Six push buttons on the base of an outdoor robot release its brakes, and an axis that is freed by accident will drop. Please design the housing that covers their circuit board and lets a finger in only on purpose.

Datum is the steel plate that it is screwed to, with the origin at the board's centre. The board is 110 × 36 mm, its top 11.6 mm up. The buttons stand in a row at y = 6, from x = −28 to 42, 14 mm apart. A rubber sheet of 84 × 14 mm, centred on the row, is glued over them with its underside at 21.3 mm. The board's cable comes through the plate at x = −66, y = 0. Two M4 threads are at x = −9, y = ±30. A 2 mm foam gasket seals the rim and wants 30% squeeze. A connector begins at x = −86, and an air union at x = −72 reaches up to y = −27.5. Make 40 a year.

Forty a year won't pay for a mould, and the deep well inside a closed box would be awkward to mill. Sintered PA12 does both in one piece, and left black it needs no paint but the white in its numbers.

The box is 140 × 48 × 36 mm with 3 mm walls. It is centred at x = −9, so that the cable's hole lies inside it with the board. Over the buttons a well of 85 × 15 mm goes down 14.7 mm to a floor at 21.3 mm, where the rubber sheet is glued. A glove or a dropped tool that lies across the top doesn't reach the buttons. Six 9 mm holes in the floor let them be pressed one at a time. The buttons look alike, and a wrong one can let the arm drop. So the number of each button's axis is sunk into the top beside the well, centred at y = −8, 8 mm high and 0.5 mm deep, and filled with white paint. That leaves 2.5 mm of the wall under it. The numbers run from 1 at x = −28 to 6 at x = 42, and the board's designer is asked to wire the buttons in that order.

Two ears, 6 mm thick, take the screws and stand on the plate itself. The rim stops 1.4 mm short of it, so the 2 mm gasket is squeezed by 30% however hard the screws are tightened.

The model, in CadQuery:

```python
"""Button guard."""

import cadquery as cq

CLEAR = {3: 3.4, 4: 4.5, 5: 5.5, 6: 6.6, 8: 9, 10: 11, 12: 13.5, 16: 17.5, 20: 22}

BUTTONS = [(-28 + 14 * k, 6) for k in range(6)]
GUARD, GUARD_SCREWS = (140, 48, 36), [(-9, 30), (-9, -30)]
THIN_GASKET_FITTED = 1.4
KEY_WELL, KEY_FLOOR = (85, 15, 4, 7, 6), 21.3
# Axis numbers 1 to 6, one for each button, are made of bars: width, height and middle of each. They are filled with white paint
NUMBER_Y, NUMBER_DEEP = -8, 0.5
BARS = {"a": (5, 1, 0, 3.5), "b": (1, 4.5, 2, 1.75), "c": (1, 4.5, 2, -1.75), "d": (5, 1, 0, -3.5), "e": (1, 4.5, -2, -1.75), "f": (1, 4.5, -2, 1.75), "g": (5, 1, 0, 0)}
NUMBERS = ["bc", "abged", "abgcd", "fgbc", "afgcd", "afgedc"]


def oblong(wide, high, radius, x, y, z0, z1):
    block = cq.Workplane("XY", origin=(x, y, z0)).rect(wide, high).extrude(z1 - z0)
    return block.edges("|Z").fillet(radius) if radius else block


wide, high, deep = GUARD
guard = (
    oblong(wide, high, 6, -9, 0, 0, deep)
    .faces(">Z").edges().fillet(3)
    .union(oblong(14, high + 24, 5, -9, 0, 0, 6))
    .cut(oblong(wide + 1, high + 1, 6, -9, 0, 0, THIN_GASKET_FITTED))
    .cut(oblong(wide - 6, high - 6, 3, -9, 0, 0, deep - 3))
    .union(oblong(90, 20, 6, 7, 6, 19, deep - 1))  # well over the buttons
    .cut(oblong(*KEY_WELL, KEY_FLOOR, deep))
    .cut(cq.Workplane("XY", origin=(0, 0, 18)).pushPoints(BUTTONS).circle(9 / 2).extrude(4))
    .cut(cq.Workplane("XY").pushPoints(GUARD_SCREWS).circle(CLEAR[4] / 2).extrude(6))
)
for (x, _), number in zip(BUTTONS, NUMBERS):
    for across, tall, u, v in [BARS[bar] for bar in number]:
        guard = guard.cut(oblong(across, tall, 0, x + u, NUMBER_Y + v, deep - NUMBER_DEEP, deep))

result = guard
```
